The underside of a covered belt tray has a step in it, and this part takes the step out so that a thin bottom sheet can be glued on flat.

- The box's bottom is a flat board surface of 299 x 179 mm.
- The tray's leather cover, 0.5 mm thick, is turned under it and glued down. It reaches 15 mm in from all four edges.
- A flexible sheet of 294 x 174 mm and 0.5 mm thickness is then glued over everything. No ridge or hollow should show through it, and the tray must not rock.
- The leather is turned in by hand, so its edge wanders a little.
- The tray's weight and a palm's push, 100 N, press on it against the table.
- 2,000 a year, for dry rooms.

The part has to be as thick as the leather, so it is 0.5 mm card. Thicker card would make the tray stand on its middle and rock; thinner card would leave a hollow under the sheet.

The leather leaves a field of 269 x 149 mm. I make the filler 265 x 145 mm, which keeps it 2 mm clear of the leather on every side. If a hand-turned edge runs in a little too far, it still lies flat and doesn't climb onto the card. The bottom sheet bridges a 2 mm gap without showing it.

Strength plays no part, since the card is only squeezed between board and table. A plain rectangle is all that is needed, and a steel-rule die cuts it in one stroke.

The part in FreeCAD (millimetres):

```python
"""Base filler."""

import FreeCAD as App
import Part
from FreeCAD import Vector

LENGTH = 300
DEPTH = 180
THIN_CARD = 0.5  # card on and under the base
SKIN = 0.5  # leather and suede
BASE_TURN = 15  # leather turned in under the base
TURN_GAP = 2  # between the turned-in leather and the filler
BOX_LENGTH, BOX_DEPTH = LENGTH - 2 * SKIN, DEPTH - 2 * SKIN

inset = BASE_TURN + TURN_GAP
thickness = THIN_CARD

width = BOX_DEPTH - 2 * inset
length = BOX_LENGTH - 2 * inset
board = Part.makeBox(width, length, thickness, Vector(-width / 2, -length / 2, 0))

result = board
Part.show(result)
```
